A 20 mm piston rod needs a bearing where it enters its cylinder.

1. The rod is hard chromed, 19.96 mm across, and greased. It slides at up to 400 mm/s, with a running play of about 0.04 mm.
2. The bearing sits in the rear end of an aluminium collar, which can be bored to suit. The collar is 28 mm outside there, with a groove down to 26.8 mm.
3. The groove of the rod's seal begins 9 mm in from that end, and needs some wall left beside it.
4. Sliding load is small. When a lock grips the rod, the bearing takes about 500 N sideways, standing still.
5. Dry air at up to 1.0 MPa, -10 to 60 °C.
6. 1,200 a year.

I turn a plain sleeve from phosphor bronze tube, which runs well on greased chrome and needs no tooling.

A length of 8 mm leaves a 1 mm wall beside the seal's groove. The standing load then gives 500 / (20 x 8) = 3.1 MPa, which is light for bronze. The outside is nominally 23 mm, so 1.9 mm of aluminium remains under the collar's outer groove.

The sleeve is made 23.05 mm for a press fit against a shoulder. Pressing closes the bore, so I cut it to 20.03 mm, and it ends near 20 with the play asked for. All four edges have 0.3 mm chamfers, so that neither end scrapes the seat or the chrome.

The part in FreeCAD (millimetres):

```python
"""Rod bush."""

import FreeCAD as App
import Part
from FreeCAD import Vector

ROD = 20
PRESS = 0.05
CLOSE_IN = 0.03  # a bush's bore is cut this much wider, and closes to size when it is pressed in
BREAK = 0.3
ROD_BUSH_SEAT, ROD_BUSH_L = 23, 8


def land(x0, x1, d, front=0.0, rear=0.0):
    """A diameter from x0 to x1 with a 45 degree chamfer at either end; negative chamfers open a bore."""
    start = [(x0, d - 2 * front), (x0 + abs(front), d)] if front else [(x0, d)]
    return start + ([(x1 - abs(rear), d), (x1, d - 2 * rear)] if rear else [(x1, d)])


ROD_BUSH_OUT = land(0, ROD_BUSH_L, ROD_BUSH_SEAT + PRESS, BREAK, BREAK)
ROD_BUSH_IN = land(0, ROD_BUSH_L, ROD + CLOSE_IN, -BREAK, -BREAK)


def half_section(outside, inside=None):
    """What is revolved about x: between the outside and the inside, or the axis."""
    inside = inside or [(outside[0][0], 0), (outside[-1][0], 0)]
    points = [Vector(x, d / 2, 0) for x, d in inside + outside[::-1]]
    return Part.Face(Part.makePolygon(points + points[:1]))


bush = half_section(ROD_BUSH_OUT, ROD_BUSH_IN).revolve(Vector(0, 0, 0), Vector(1, 0, 0), 360)

result = bush
Part.show(result)
```
